Base of a panel carrier that weighs 7.8 kg loaded. Origin: centre axis, at the level of the lowest edges; x rearward.

- Port: three round-ended pins, 12 mm across, at (-80, ±115) and (120, 0), feet at z -1, tips at z 11. They alone must locate and carry the carrier. A clamp needs a 20 mm square opening at (-48, 0). The port's sensors feel for four flat pads at (128, ±66) and (-112, ±110), faces at z 0.5. The user's coding plugs need four 10 mm holes at (150, ±20) and (150, ±42).
- Shelves and conveyors: it stands on its two side edges, 380 mm apart.
- Shell above: twelve bosses, 8.6 mm across, ends at z 8, at (-76, ±147), (33, ±148), (91, ±122), (-72, ±20), (128, ±32), (160, ±60). Between y ±130, z is otherwise free up to 20, save at the gas ports, whose sockets, 29 mm across, end at z 9. In front, the shell's frame ends at z 3 over x -163 to -138, and its lip ahead of that at z 0.5.
- Four rubber gas ports at (166, ±85) and (-110, ±138): 18 mm stems pass down, 22.6 mm shoulders at z 8 must be held up.

It drains charge into the pins. Wash water must run off. 3,000 a year.

Three pins locate a body fully if each sits in a radial groove, so I mould three 90 degree grooves pointing at the centre, with their apex at z 13.5. Each runs 36 mm inward and 12 outward from its pin. The lowest edges end 1 mm above the pins' feet, so they stay clear of the port. The outer faces of the groove walls narrow by 1.2 degrees both upward and downward from the web's underside, where the mould parts. A single taper, upward all the way, would leave an undercut of 0.09 mm in the lower mould half.

PC ESD, injection moulded, carries the charge to the pins. The web is 3 mm thick, with its top at z 8, and is cut by windows that save weight and let water through. A rim 9 mm high and 4 wide runs all round; it stiffens the plate, and its sides form the standing edges. The pockets above the four sensor pads, 10 mm across and 3 deep, would by themselves be blind and hold 0.2 ml each. So each has a slot 8 mm wide through the web, from the pocket to 22 mm from its centre, toward y 0, which opens beyond the pad. At that length the front two run cleanly into a window.

Twelve screws hold it, but their holes have play. A round collar on the boss at (-72, 20) and a long one at (128, 32) set its place; 200 mm between them keeps the angle true. Holes of 18.6 mm pass the port stems and trap their shoulders.

The part in build123d (millimetres):

```python
"""Bottom plate."""

from functools import cache
from math import atan2, degrees, radians, tan
from build123d import *

DRAFT = 1.2
PLAY = 0.3
SIDES = (1, -1)
DATUM_Z = -1  # the plane at the feet of a port's pins: the rails stay clear of it
COUPLING = [(-80, 115), (-80, -115), (120, 0)]
GROOVES = [Location((x, y), degrees(atan2(y, x))) for x, y in COUPLING]
APEX_Z, GROOVE_IN, GROOVE_OUT = DATUM_Z + 14.5, 36, 12
FOOT_Z = 3
PLATE = [(-128, 190), (82, 190), (130, 158), (148, 124), (184, 106)]
PLATE_Z, PLATE_T, RAIL_H, RAIL_W, RAIL_NOTCH = 8, 3, 9, 4, 6
WINDOWS = [
    [(-68, 139), (-38, 139), (-68, 172)], [(-64, 176), (-30, 139), (-22, 139), (-27, 176)], [(7, 158), (22, 145), (22, 176), (7, 176)],
    [(-9, 176), (2, 161), (2, 176)], [(80, 147), (98, 162), (84, 173)], [(90, 140), (124, 138), (105, 159)],
    [(-111, 158), (-98, 154), (-98, 169)], [(-99, 176), (-88, 162), (-84, 176)],
    [(-36, 130), (22, 130), (-20, 76)], [(30, 128), (46, 72), (-12, 72)], [(40, 132), (60, 132), (88, 76), (56, 72)],
    [(-18, 62), (40, 62), (-18, 8)], [(-8, 5), (50, 58), (50, 5)], [(60, 62), (104, 62), (60, 16)],
    [(-118, 96), (-80, 74), (-118, 56)], [(-100, 54), (-56, 63), (-30, 30), (-72, 32)], [(-118, 48), (-84, 28), (-84, 5), (-118, 5)]]
EAR = (33, 27)
PLATE_RIBS = [(-85, 121, 68), (-66, 64, 135.5)]  # from x, to x, y
PLATE_SCREWS = [(x, s * y) for x, y in ((-76, 147), (33, 148), (91, 122), (-72, 20), (128, 32), (160, 60)) for s in SIDES]
COLLARS = [(PLATE_SCREWS[6], 0), (PLATE_SCREWS[8], 1)]  # a round and a long one place the plate on two of the bosses
SENSOR_PADS = [(x, s * y) for x, y in ((128, 66), (-112, 110)) for s in SIDES]
PAD_DRAIN = (8, 22)  # width and length of the slots that drain the pockets above the pads
INFO_HOLES = [(150, s * y) for y in (20, 42) for s in SIDES]  # for the user's coding plugs
HOLD_DOWN = (-48, 24, 26)  # x, length and width of the window that the port's clamp hooks
INLETS, OUTLETS = [(166, 85), (166, -85)], [(-110, 138), (-110, -138)]
NOZZLE_R = 9
NOZZLE_Z = DATUM_Z + 1.5
PLATE_SCREW = (4.2, 19)
PLATE_BOSS_R = PLATE_SCREW[0] + 0.1  # at its end


def drafted(sketch, plane, depth, angle=DRAFT, mode=Mode.ADD):
    """Raises a sketch from the plane, narrowing by the draft."""
    prisms = [Solid.extrude(face, (0, 0, depth)) for face in sketch.faces()]
    add([plane * prism.draft(prism.faces().sort_by(Axis.Z)[1:-1], Plane.XY, angle) for prism in prisms], mode=mode)


def block(plane, width, height, depth, radius=0, angle=DRAFT, at=((0, 0),), mode=Mode.ADD):
    """Drafted rectangular pads, ribs or pockets."""
    with BuildSketch() as base:
        with Locations(*at):
            RectangleRounded(width, height, radius) if radius else Rectangle(width, height)
    drafted(base.sketch, plane, depth, angle, mode)


def peg(plane, radius, depth, at=((0, 0),), mode=Mode.ADD, angle=DRAFT):
    """Drafted round bosses or holes."""
    add([plane * Pos(*place) * Solid.make_cone(radius, radius - depth * tan(radians(angle)), depth) for place in at], mode=mode)


def oblong(plane, across, length, depth, angle=DRAFT, mode=Mode.ADD):
    """A drafted round boss or hole, drawn out along x by length."""
    with BuildSketch(mode=Mode.PRIVATE) as shape:
        SlotOverall(across + length, across) if length else Circle(across / 2)
    drafted(shape.sketch, plane, depth, angle, mode)


def above(z):
    return Plane.XY.offset(z)


def below(z):
    """Looks down, so that y runs the other way."""
    return Plane((0, 0, z), x_dir=(1, 0, 0), z_dir=(0, 0, -1))


def outline(points, radius=0):
    """A closed outline, with its corners rounded."""
    with BuildSketch() as shape:
        with BuildLine():
            FilletPolyline(*points, radius=radius, close=True) if radius else Polyline(*points, close=True)
        make_face()
    return shape.sketch


def both_halves(points):
    return points + [(x, -y) for x, y in reversed(points) if y]


def plate_outline(inset):
    rail = PLATE[0][1]
    with BuildSketch() as edge:
        add(outline(both_halves([PLATE[0], (-RAIL_NOTCH, rail), (0, rail - RAIL_NOTCH), (RAIL_NOTCH, rail), *PLATE[1:]])))
        fillet(edge.vertices().filter_by(lambda v: v.X > RAIL_NOTCH + 1), 30)
        if inset:
            offset(amount=-inset)
    return edge.sketch


def vee(wall, parting=0):
    """A groove of the coupling along x, or its roof: the ends have that wall, the slopes are 1.3 times as thick. It narrows both ways from the parting."""
    with BuildPart() as groove:
        for plane in (above(parting), below(parting)):
            block(plane, GROOVE_IN + GROOVE_OUT + 2 * wall, 2 * (APEX_Z - NOZZLE_Z + 1), 2 * APEX_Z, at=[((GROOVE_OUT - GROOVE_IN) / 2, 0)])
        with BuildSketch(Plane.YZ):
            RegularPolygon(APEX_Z + 1.85 * wall, 4)
        extrude(amount=2 * GROOVE_IN, both=True, mode=Mode.INTERSECT)
        split(bisect_by=above(NOZZLE_Z))
    return groove.part


@cache
def make_bottom_plate():
    under, rail = PLATE_Z - PLATE_T, PLATE[0][1]
    with BuildPart() as plate:
        drafted(plate_outline(0), Plane.XY, RAIL_H)
        drafted(plate_outline(RAIL_W), Plane.XY, under, mode=Mode.SUBTRACT)
        drafted(plate_outline(RAIL_W), below(RAIL_H), RAIL_H - PLATE_Z, mode=Mode.SUBTRACT)
        with BuildSketch(mode=Mode.PRIVATE) as ears:  # the rails run on under the frame
            with Locations(*[(PLATE[0][0], s * (rail - EAR[1] / 2 - 0.3)) for s in SIDES]):
                RectangleRounded(2 * EAR[0], EAR[1], 11)
            split(bisect_by=Plane.YZ.offset(PLATE[0][0] + 2), keep=Keep.BOTTOM)
        drafted(ears.sketch, Plane.XY, FOOT_Z - PLAY)
        for x0, x1, y in PLATE_RIBS:
            block(below(under), x1 - x0, 2.2, under - NOZZLE_Z, at=[((x0 + x1) / 2, s * y) for s in SIDES])
        with BuildSketch(mode=Mode.PRIVATE) as lattice:
            add([outline([(x, s * y) for x, y in window], 2.5) for window in WINDOWS for s in SIDES])
        drafted(lattice.sketch, below(PLATE_Z), PLATE_T, mode=Mode.SUBTRACT)
        block(below(PLATE_Z), *HOLD_DOWN[1:], PLATE_T, 3, at=[(HOLD_DOWN[0], 0)], mode=Mode.SUBTRACT)
        with Locations(*GROOVES):
            add(vee(PLATE_T, under))
            add(vee(0), mode=Mode.SUBTRACT)
        peg(below(under), 8, under - NOZZLE_Z, SENSOR_PADS)
        peg(below(PLATE_Z), 5, PLATE_T, SENSOR_PADS, Mode.SUBTRACT)
        drains = [(x, s * (y - PAD_DRAIN[1] / 2)) for x, y in SENSOR_PADS if y > 0 for s in SIDES]
        block(below(PLATE_Z), *PAD_DRAIN, PLATE_T, 1.5, at=drains, mode=Mode.SUBTRACT)
        peg(below(PLATE_Z), 5, PLATE_T, INFO_HOLES, Mode.SUBTRACT)
        for (x, y), length in COLLARS:
            oblong(Plane((x, y, PLATE_Z)), 2 * PLATE_BOSS_R + 4.5, length, PLATE_T)
            oblong(Plane((x, y, PLATE_Z)), 2 * PLATE_BOSS_R + 0.1, length, PLATE_T, -DRAFT, Mode.SUBTRACT)
        peg(below(PLATE_Z), PLATE_SCREW[0] / 2 + PLAY, PLATE_T, PLATE_SCREWS, Mode.SUBTRACT)
        peg(below(PLATE_Z), NOZZLE_R + PLAY, PLATE_T, INLETS + OUTLETS, Mode.SUBTRACT)
    return plate.part


result = make_bottom_plate()
```
